Needed: the anchorage along each side of a shaker cabinet's top, to which the next unit in the stack is bolted. It lies hidden under the 1.5 mm top sheet. Positions are from its middle, along the cabinet's depth.

- Bolts from above: M12 × 25 at 0 and ±254 mm. Each passes a 3 mm washer, a 5 mm rail and the top sheet. Nobody can hold a nut below.
- The rail is 614 mm long and bolted to a steel frame 70 mm deep.
- Two posts, 32 mm square, stand below at ±317 mm.
- Two loaded units bring 2 kN to each side. An open door adds a tipping moment of 130 N·m per side.
- Room: 683 mm between front and back sheets, and at least 45 mm between side wall and insulation.
- 800 a year.

The bolts need threads, and a 1.5 mm sheet holds less than one turn of M12. A flat steel bar welded under it supplies them: 32 × 12 mm in S235, sawn to 676 mm, with three M12 threads right through. At 12 mm the thread is one diameter deep, and the bolts have 15.5 mm left to fill it.

Tipping pulls on the outer bolts with about 130 / 0.508 = 256 N, which such a thread holds easily.

The bar isn't meant to span between the posts. Under an even 2 kN it would see 2,000 × 634 / 8 = 158 N·m, about 330 MPa at the middle hole, which is too much. The rail and its 70 mm frame are far stiffer, and the rail's ends reach 6 mm over the posts. Most of the load should therefore pass down near the bar's ends, which is to be load-tested.

The model, in build123d:

```python
"""Top bar."""

from build123d import *

FRONT = (1, 0, 0)
REAR = (-1, 0, 0)
RIGHT = (0, 1, 0)
UP = (0, 0, 1)
ABOVE = (Align.CENTER, Align.CENTER, Align.MIN)
CUT = Mode.SUBTRACT
DEPTH = 686
BAR_W = 32
BAR_T = 12
DECK_INSET = 5
STACK_PITCH = 254
STACK = [k * STACK_PITCH for k in (-1, 0, 1)]
TOP_BAR_L = DEPTH - 2 * DECK_INSET


def on(point, way=UP, along=None):
    """A place whose z points along way."""
    return Plane(point, along or (RIGHT if way in (FRONT, REAR) else FRONT), way).location


def holes(points, way, d, reach=8):
    with Locations(*[on(p, way) for p in points]):
        Cylinder(d / 2, 2 * reach, mode=CUT)


length = TOP_BAR_L
tap = 12

with BuildPart() as bar:
    Box(length, BAR_W, BAR_T, align=ABOVE)
    holes([(x, 0, 0) for x in STACK], UP, tap, BAR_T)

result = bar.part
```
